- Seals the rear cover of a servo motor against dust and splashes, IP64, and survives being opened for service.
- Housing side: a flat milled rim, cross-shaped, 69.9 across. Along the flats it is 2.9 wide, and about 1.6 round two screw pockets that are open to the outside. Under each of the cover's four screws it widens into a boss of 4.7 radius.
- Cover side: flat, 70 across, arms 40 wide, inner corners R10.5, outer edges R1.5; hollowed in the middle to 52 diameter.
- Four collars on the cover, at (±14.5, ±29.5) from the centre, pass through to the housing and stop it there. Each is 1.6 high, 6.6 across at the tip and 6.8 at the root, with an M4 screw inside.
- Both castings reach about 110 °C.
- 20,000 a year.

The collars fix the closed gap at 1.6 mm, so thickness sets the squeeze. I take 2 mm sheet, which is pressed by 0.4, or 20 %. The screws then tighten metal on metal and can't crush the rubber.

At 110 °C, FKM keeps its spring where nitrile would harden. A steel-rule die cuts outline, bore and holes in one stroke.

The outline follows the cover, so the rim is covered right to its edge, also where it is only 1.6 mm wide. The 52 bore matches the cover's hollow and keeps the middle open for wiring. It also leaves a broad, stable ring that doesn't slip off the rim while the cover goes on.

The four holes are 7.0, which clears the collars' roots by 0.2 and lets them place the gasket. From each hole to the outer edge 2 mm of rubber remains. Toward the room, the housing's boss gives the rubber a seat of only 4.7 - 3.5 = 1.2 mm. That is the narrowest place of the seal, and it has to stop water that creeps in along a screw.

CAD program (FreeCAD, mm):

```python
"""Cover gasket."""

import math

import FreeCAD as App
import Part
from FreeCAD import Vector

BODY, FLAT, EDGE_R = 71, 41, 1.5  # the motor body's cross: size across, width of its arms, radius of outer corners
HOUSING_COVE_R = 10
COVER_BODY = 70
COVER_SCREW_AT = (14.5, 29.5)
GASKET_T = 2
GASKET_BORE = 52
COVER_STOP_D = 6.6
STOP_PLAY = 0.4


def four(x, y):
    return [(x, y), (-x, y), (-x, -y), (x, -y)]


COVER_SCREWS = four(*COVER_SCREW_AT)


def upright_edges(shape, points):
    """The edges along Z that stand at the given XY points."""
    return [
        e for e in shape.Edges
        if any(math.hypot(e.CenterOfMass.x - x, e.CenterOfMass.y - y) < 1e-3 for x, y in points)
    ]


def cross(across, cove, height):
    """A cross-shaped block; one smaller than BODY across is inset evenly on all sides."""
    inset = (BODY - across) / 2
    arm = FLAT - 2 * inset
    along_x = Part.makeBox(across, arm, height, Vector(-across / 2, -arm / 2, 0))
    along_y = Part.makeBox(arm, across, height, Vector(-arm / 2, -across / 2, 0))
    block = along_x.fuse(along_y).removeSplitter().Solids[0]
    corners = four(across / 2, arm / 2) + four(arm / 2, across / 2)
    block = block.makeFillet(EDGE_R, upright_edges(block, corners))
    return block.makeFillet(cove + inset, upright_edges(block, four(arm / 2, arm / 2)))


gasket = cross(COVER_BODY, HOUSING_COVE_R, GASKET_T)
gasket = gasket.cut(Part.makeCylinder(GASKET_BORE / 2, GASKET_T))
for x, y in COVER_SCREWS:
    gasket = gasket.cut(Part.makeCylinder((COVER_STOP_D + STOP_PLAY) / 2, GASKET_T, Vector(x, y, 0)))

result = gasket
Part.show(result)
```
